Half of the rotors on a small indoor quadcopter turn counter-clockwise seen from above, each with two of these blades, which fold back when they touch furniture. The blade turns freely on a 2.9 mm pin, 6 mm from the rotor axis, between flat faces 2.2 mm apart; taking the pin's axis midway between them as datum, with x outward, it may reach x = 55 mm and must swing at least 90 degrees each way, and the arm's top face passes 6.7 mm below. The flat faces end 4 mm outward of the pin's axis and 4.2 mm to each side of it, with corners rounded to 3.2 mm; round the rotor axis a dome 15 mm across rises from the arm to 4.3 mm below the datum. Two blades together lift 0.45 N at 7,500 rpm; users knock them about at 0 to 40 °C, and 1.2 million are needed yearly.

Furniture and fingers will bend this blade, so I mould it in PP, which flexes and recovers where a stiffer plastic would chip. It must be an impact copolymer, as plain homopolymer turns brittle near 0 °C. PP is also light, which keeps the pull on the pin low. About 0.48 g at 29 mm from the rotor axis and 785 rad/s gives 9 N. The eye, 6 mm across with a 3.1 mm bore and 2.05 mm thick, has (6 - 3.1) x 2.05 = 5.9 mm² to carry it, or 1.5 MPa.

The leading edge is on the +y side and stands higher, as counter-clockwise rotation asks. Seen from above, the chord is widest at 14.5 mm, 13 mm from the pin, and narrows to 5.7 mm at the tip, 52 mm from the pin. The pitch falls from about 20 degrees near the root to 15 at the tip, where the air meets the blade faster.

The blade is 0.9 to 1.2 mm thick with 0.7 mm edges, which fill in the mould and are blunt to touch. Drooped in its play, the tip stays about 2 mm above the arm. A short neck on top of the root joins the blade to the eye.

The part in CadQuery (millimetres):

```python
"""Propeller blade CCW."""

import math
import cadquery as cq

PROPELLER_D = 116
BLADE_PIVOT = 6
EYE_D = 6.0
EYE_BORE = 3.1
EYE_THICK = 2.05
BLADE_TIP = PROPELLER_D / 2 - BLADE_PIVOT
BLADE = [(4.7, 3.8, 0.6, -3.2, -2.0, 1.2), (6.5, 5.2, 1.0, -5.2, -2.8, 1.2), (9, 6.3, 1.3, -6.9, -3.4, 1.1), (13, 7.0, 1.4, -7.5, -3.6, 1.1),
         (17, 6.7, 1.2, -7.2, -3.5, 1.0), (23, 6.0, 0.8, -6.6, -3.4, 1.0), (32, 5.1, 0.1, -5.8, -3.3, 0.9), (41, 4.2, -0.5, -4.9, -3.3, 0.9),
         (47, 3.6, -1.0, -4.4, -3.2, 0.9), (50.5, 3.2, -1.3, -4.0, -3.2, 0.9), (BLADE_TIP, 2.4, -1.6, -3.3, -3.1, 0.9)]
BLADE_EDGE, CAMBER, NECK_LENGTH, NECK_END_D = 0.7, 0.04, 10.5, 3.4


def blade_line(row, side, past=0.0):
    """Control points of a section's upper (1), middle (0) or lower (-1) curve, which may run on past both edges."""
    _, lead_y, lead_z, trail_y, trail_z, thick = row
    chord = lead_y - trail_y
    bow = CAMBER * chord + side * (thick - BLADE_EDGE) / 2
    height = lambda t: trail_z + t * (lead_z - trail_z) + side * BLADE_EDGE / 2 + 4 * bow * t * (1 - t)
    a, b = -past, 1 + past
    return [(trail_y + a * chord, height(a)), (trail_y + chord / 2, 2 * height(0.5) - (height(a) + height(b)) / 2), (trail_y + b * chord, height(b))]


def under_blade():
    """All that lies under the blade's middle surface."""
    sections = []
    for row in BLADE:
        first, middle, last = blade_line(row, 0, 0.2)
        section = (
            cq.Workplane("YZ", origin=(row[0], 0, 0))
            .bezier([first, middle, last])
            .lineTo(30, last[1])
            .lineTo(30, -30)
            .lineTo(-30, -30)
            .lineTo(-30, first[1])
            .close()
        )
        sections.append(section.val())
    return cq.Workplane(obj=cq.Solid.makeLoft(sections))


def make_neck():
    """The neck widens downwards and ends on the blade's middle surface."""
    root = BLADE[0][0]
    end_r = NECK_END_D / 2 + 0.02
    # the round end starts where its circle crosses the neck's slanting sides
    slant = math.atan2(2.2 - NECK_END_D / 2, NECK_LENGTH - root - 0.3)
    angle = slant - math.acos(NECK_END_D / 2 * math.cos(slant) / end_r)
    end_x, end_y = NECK_LENGTH + end_r * math.sin(angle), end_r * math.cos(angle)
    top = (
        cq.Workplane("XY", origin=(0, 0, EYE_THICK / 2))
        .moveTo(root + 0.3, -2.2)
        .lineTo(end_x, -end_y)
        .threePointArc((NECK_LENGTH + end_r, 0), (end_x, end_y))
        .lineTo(root + 0.3, 2.2)
        .close()
        .val()
    )
    bottom = top.offset2D(4 * math.tan(math.radians(3)), "intersection")[0].translate(cq.Vector(0, 0, -4))
    return cq.Workplane(obj=cq.Solid.makeLoft([top, bottom])).cut(under_blade())


def make_ccw_blade():
    root = BLADE[0][0]
    sections = []
    for row in BLADE:
        upper, lower = blade_line(row, 1), blade_line(row, -1)
        section = (
            cq.Workplane("YZ", origin=(row[0], 0, 0))
            .bezier(upper)
            .lineTo(*lower[-1])
            .bezier(lower[::-1])
            .close()
        )
        sections.append(section.val())
    blade = cq.Workplane(obj=cq.Solid.makeLoft(sections))

    tab = (
        cq.Workplane("XY")
        .polyline([(0.5, -2.9), (root + 0.6, -2.1), (root + 0.6, 2.1), (0.5, 2.9)])
        .close()
        .extrude(EYE_THICK / 2, both=True)
    )
    bore = cq.Workplane("XY").circle(EYE_BORE / 2).extrude(EYE_THICK, both=True)
    eye = cq.Workplane("XY").circle(EYE_D / 2).extrude(EYE_THICK / 2, both=True).union(tab).cut(bore)

    return blade.union(make_neck()).union(eye)


result = make_ccw_blade()
```
